- End closure for the tubular cover of a small gear motor on a water monitor.
- Datum: the cover's open end, outward positive. The tube is aluminium, 64 mm inside and 72 mm outside, with low ribs along it.
- The motor's end, 34 mm across, stands 2 mm out of the tube and must not be touched.
- The joint is never opened; service is from the tube's other end.
- When the motor warms up, the air inside may rise by 20 kPa.
- Hose spray from all sides, IP65. Hands and hoses brush over it, so no sharp rim.
- 120 a year.

Since nobody opens this joint, glue can both hold and seal it, with no screws or O-ring.

- **Spigot:** 63.85 across and 8 long, which leaves a glue gap of 0.075 all round. The air pushes with 0.02 × 3,217 = 64 N. Over about 1,600 mm² of glue that is 0.04 MPa.
- **Pocket:** 58 across, its floor 4 beyond the tube's end. The motor stands out by 2, so 2 remain free.
- **End wall:** 4 thick, stiff enough for knocks.
- **Rim:** 72 across, flush with the tube between its ribs, and rounded to 6 so that it has no sharp edge.

Every face is round, so I turn it from 6061-T6 bar. It expands like the aluminium tube, which spares the glue. A moulded cap would need a tool that 120 a year don't repay.

CAD program (OpenSCAD, mm):

```openscad
// Shell cap.

$fn = 180;

MOUNT_D = 64;
SHELL_D = 72;

spigot_r = (MOUNT_D - 0.15) / 2;
bore_r = 58 / 2;
shell_r = SHELL_D / 2;
top = 8;
bottom = -8;
roof = 4;         // underside of the closed end
edge_r = 6;       // rounding of the outer top edge
lead_in = 0.5;    // chamfer at the spigot's end

// Half the section of the cap: x is the radius, y the height.
module section() {
    polygon(concat(
        [
            [0, roof],
            [bore_r, roof],
            [bore_r, bottom],
            [spigot_r - lead_in, bottom],
            [spigot_r, bottom + lead_in],
            [spigot_r, 0],
            [shell_r, 0]
        ],
        [for (a = [0 : 3.75 : 90])
            [shell_r - edge_r + edge_r * cos(a), top - edge_r + edge_r * sin(a)]],
        [[0, top]]
    ));
}

rotate_extrude() section();
```
